Where a motor's four leads enter the controller housing of a skateboard drive, something must seal and hold them to IP65. Each lead is 2.2 mm across; the hole is 9 mm in a wall 4.4 mm thick, open to the road on one side, from which the piece is fitted. Outside, the leads run on in a loop that flexes whenever the truck steers, 20° each way. There are two such entries in a drive, 6,000 a year.

One silicone plug with a separate hole for each lead seals better than a bundle in one hole, which leaves gaps between the wires. The four holes are 2.1 mm, 0.1 under the leads, on a 2.9 mm grid that leaves 0.8 mm of rubber between them.

The plug is 9.5 mm across in the 9 mm hole. Outside a lead its wall is 1.65 mm, and hole and lead together squeeze that by 0.3, or 18 per cent. A 12 mm flange stops it on the outside. Behind the wall a tapered lip, 0.8 mm larger than the hole all round, snaps out and holds it, so it goes in from the road side alone. A short cone outside the flange carries the grip 3 mm out toward the loop. It is compression-moulded and parted under the flange; the lip strips out of the cavity.

The model, in CadQuery:

```python
"""Grommet. It seals and grips each of a motor's leads in the controller housing's wall, and its lip snaps out inside"""

import cadquery as cq

LEAD_D = 2.2
GRIP_PITCH = 2.9
LEADS_HOLE = 9
INLET_WALL = 4.4
GROMMET_TAIL = 3

plug, lip = LEADS_HOLE / 2 + 0.25, LEADS_HOLE / 2 + 0.8
grommet = (
    cq.Workplane("XZ")
    .polyline([
        (0, -INLET_WALL - 2), (plug - 0.6, -INLET_WALL - 2), (lip, -INLET_WALL - 0.5), (lip, -INLET_WALL), (plug, -INLET_WALL), (plug, 0),
        (6, 0), (6, 1.5), (4, GROMMET_TAIL), (0, GROMMET_TAIL),
    ])
    .close()
    .revolve(360, (0, 0, 0), (0, 1, 0))
    .faces(">Z")
    .workplane(origin=(0, 0, 0))
    .rarray(GRIP_PITCH, GRIP_PITCH, 2, 2)
    .hole(LEAD_D - 0.1)
)

result = grommet
```
